This contact pin of a plug-in relay carries up to 10 A from a wire inside the relay to an octal socket, which accepts 2.36 ±0.08 mm. Taking the outer face of the plastic base as datum, the pin must reach 11.8 mm outwards and be held both ways in a floor 1.8 mm thick, through a 2.48 mm hole countersunk at 90 degrees to 3.08 mm on the inside; the next pin stands 6.68 mm away and needs 3 mm of air between bare parts. Half of the 4,000,000 pins a year receive a 1.5 mm copper wire, which arrives blind from inside, the rest a flexible lead; all are soldered where the joint can be reached after assembly.

The wire arrives blind and the joint must be reachable from outside, so the pin is a tube soldered at its open tip. Brass tube of 2.38 mm lies within the socket's tolerance and needs no turning. Its 1.68 mm bore leaves 0.09 mm all round the wire for solder. The section is 2.2 mm², so 10 A gives about 4.5 A/mm².

The tube is cut to length and nickel plated. In the base, a collar 3.4 mm across is beaded outside the floor, and the inner end is flared into the countersink. Together they hold the pin in both directions without another piece. Collars on neighbouring pins stay 6.68 - 3.4 = 3.28 mm apart.

The flare also works as a funnel: its mouth is 2.9 mm wide and guides the wire into the bore. The tip is rounded by 0.25 mm for entry into the socket.

The part in build123d (millimetres):

```python
"""Pin. A tube; z = 0 where its collar sits on the base. The flare is a funnel for the wire."""

from build123d import *

LENGTH = 50
FLOOR_Y = 48.2
SEAT_Y = 51.8
PIN_L = 10
PIN_D, PIN_BORE = 2.38, 1.68  # 3/32 in tube, within the standard's 2.36 +-0.08
COLLAR_D, COLLAR_H = 3.4, 0.6
FLARE_D, FLARE_H, FLARE_SEAT = 3.3, 0.3, 0.35
PIN_OUTSIDE = [(PIN_D / 2, 0), (COLLAR_D / 2, 0), (COLLAR_D / 2, COLLAR_H, 0.3), (PIN_D / 2, COLLAR_H),
               (PIN_D / 2, SEAT_Y + PIN_L - LENGTH, 0.25), (PIN_BORE / 2, SEAT_Y + PIN_L - LENGTH)]


def outline(corners, plane=Plane.XY):
    """A face from corners (x, y) or (x, y, radius)."""
    with BuildSketch() as face:
        Polygon(*[c[:2] for c in corners], align=None)
        for x, y, radius in [c for c in corners if len(c) == 3]:
            fillet(face.vertices().sort_by_distance((x, y, 0))[0], radius)
    return plane * face.sketch


def turned(corners):
    """A round piece from its half section (r, z)."""
    with BuildPart() as piece:
        revolve(outline(corners, Plane.XZ), Axis.Z)
    return piece.part


root, mouth, flare = FLOOR_Y - LENGTH + FLARE_SEAT, FLOOR_Y - LENGTH - FLARE_H, (FLARE_D - PIN_D) / 2

result = turned([(PIN_BORE / 2, root), (FLARE_D / 2 - 0.2, mouth), (FLARE_D / 2, root - flare), (PIN_D / 2, root), *PIN_OUTSIDE])
```
